Design the left-handed propeller of a small ducted thruster for an underwater drone. Turned anticlockwise, seen from downstream, it must push water downstream: 12 N at 3,000 rpm, 19 N at the peak, and it also runs in reverse.

It slides over a motor's rotor, 28 mm across and 21 mm long, whose downstream end face is the datum. On that face are a central boss of 8 mm, 3 mm high; M2.5 holes 3.5 mm deep at radius 8, at 0 and 180 degrees; cooling holes of 4 mm at radius 9, at 90 and 270 degrees; and a 2 mm pin, 2.5 mm high, at radius 9 and 225 degrees, which must keep a right-handed propeller off. Fixed parts 33 mm across begin 23 mm upstream and 3 mm downstream of the face; the downstream one is a hollow cone, 29 mm wide inside at its mouth. The duct's bore is 65.4 mm at its narrowest. It works in sea water; 18,000 a year.

Thin blades that must keep their shape in water suggest glass-filled PBT, moulded in one piece with the hub. The hub is a cup 32.8 mm across, in line with the fixed parts. It runs from 22.3 mm upstream to 2 mm downstream of the rotor's face, which leaves gaps of 0.7 and 1 mm.

Its 2 mm end wall takes two M2.5 x 5 screws, with 3 mm of thread in the rotor. Their heads, 2.1 mm high, reach 1.1 mm into the hollow cone and turn freely there. Cooling holes match the rotor's. The pin's hole lies at 225 degrees only, so the mirrored propeller can't seat.

Three blades reach a radius of 31.7 mm, 1 mm short of the duct. Their pitch is 60 to 66 mm, so at 50 turns a second they advance 3 m/s, faster than the 2.2 m/s stream that 12 N needs. They thin from 2 mm at the hub to about 1.5 mm at the tip; at 19 N the root stays under 10 MPa. The hub is widest at the blades, where the mould parts.

CAD program (build123d, mm):

```python
"""Left propeller. +z points downstream; the datum, the outer face of the rotor's end plate, lies at z = 11."""

import math
from build123d import *

POD_R = 16.5
RING_D = 28
PLATE_Z, PLATE_BOSS_D, PROP_SCREW_R = (7.5, 11), 8, 8
FLUSH_D, FLUSH_HOLES = 4, [(0, 9), (0, -9)]  # cooling water leaves the motor through plate and hub
HAND_PIN = (2, 6)
HAND_PIN_R = 9
HAND_PIN_ANGLE = 135
PROP_R, BLADES, BLADE_Z, HUB_Z = 31.7, 3, -2, (-11.3, 13)
BLADE = [(13, 14, 11.4, 2.6), (23, 21, 9.2, 2), (33, 26, 7.6, 1.5)]  # radius, width, rise, thickness along z


def slope(degrees):
    return math.tan(math.radians(degrees))


def polar(radius, degrees, z=0):
    return (radius * math.cos(math.radians(degrees)), radius * math.sin(math.radians(degrees)), z)


def turned(*points):
    """The outline (radius, z), revolved about z."""
    return Solid.revolve(Face(Wire.make_polygon([(r, 0, z) for r, z in points])), 360, Axis.Z)


def peg(d, tip, root, at=(0, 0), draft=0.6):
    """A round post or hole along z: d across at its tip, and wider by the draft at its root."""
    return turned((0, tip), (d / 2, tip), (d / 2 + abs(root - tip) * slope(draft), root), (0, root)).moved(Pos(at[0], at[1]))


def rod(d, z0, z1, at=(0, 0)):
    return peg(d, z0, z1, at, 0)


SIDES = (1, -1)


def blade():
    """One blade of the right-hand propeller."""
    wires = []
    for x, width, rise, thick in BLADE:
        at = lambda share, up: Vector(x, share * width / 2, BLADE_Z + share * rise / 2 + up)
        wires.append(Wire([Edge.make_three_point_arc(at(-1, 0.35), at(0, thick / 2), at(1, 0.35)), Edge.make_line(at(1, 0.35), at(1, -0.35)),
                           Edge.make_three_point_arc(at(1, -0.35), at(0, -thick / 2), at(-1, -0.35)), Edge.make_line(at(-1, -0.35), at(-1, 0.35))]))
    return Solid.make_loft(wires) & rod(2 * PROP_R, -20, 20).rotate(Axis.Z, 180)


def hub_room():
    return peg(RING_D + 0.1, PLATE_Z[1], HUB_Z[0] - 1, draft=0.8)


def hand_pin(hand):
    """Where the pin stands for a right-hand (1) or left-hand (-1) propeller."""
    return polar(HAND_PIN_R, hand * HAND_PIN_ANGLE, PLATE_Z[0])


def make_right_propeller():
    with BuildPart() as propeller:
        add(turned((0, HUB_Z[0]), (POD_R - 0.25, HUB_Z[0]), (POD_R - 0.1, BLADE_Z), (POD_R - 0.3, HUB_Z[1] - 0.6), (POD_R - 0.8, HUB_Z[1]), (0, HUB_Z[1])).rotate(Axis.Z, 60))
        with PolarLocations(0, BLADES):
            add(blade())
        add([hub_room(), peg(PLATE_BOSS_D + 0.1, HUB_Z[1] + 1, PLATE_Z[1] - 1)], mode=Mode.SUBTRACT)
        add([peg(2.7, HUB_Z[1] + 1, PLATE_Z[1] - 1, (s * PROP_SCREW_R, 0)) for s in SIDES], mode=Mode.SUBTRACT)
        add([peg(FLUSH_D, HUB_Z[1] + 1, PLATE_Z[1] - 1, at) for at in FLUSH_HOLES], mode=Mode.SUBTRACT)
        add(peg(HAND_PIN[0] + 0.4, HUB_Z[1] + 1, PLATE_Z[1] - 1, hand_pin(1)), mode=Mode.SUBTRACT)
    return propeller.part


with BuildPart() as propeller:
    add(make_right_propeller())
    mirror(about=Plane.XZ, mode=Mode.REPLACE)

result = propeller.part
```
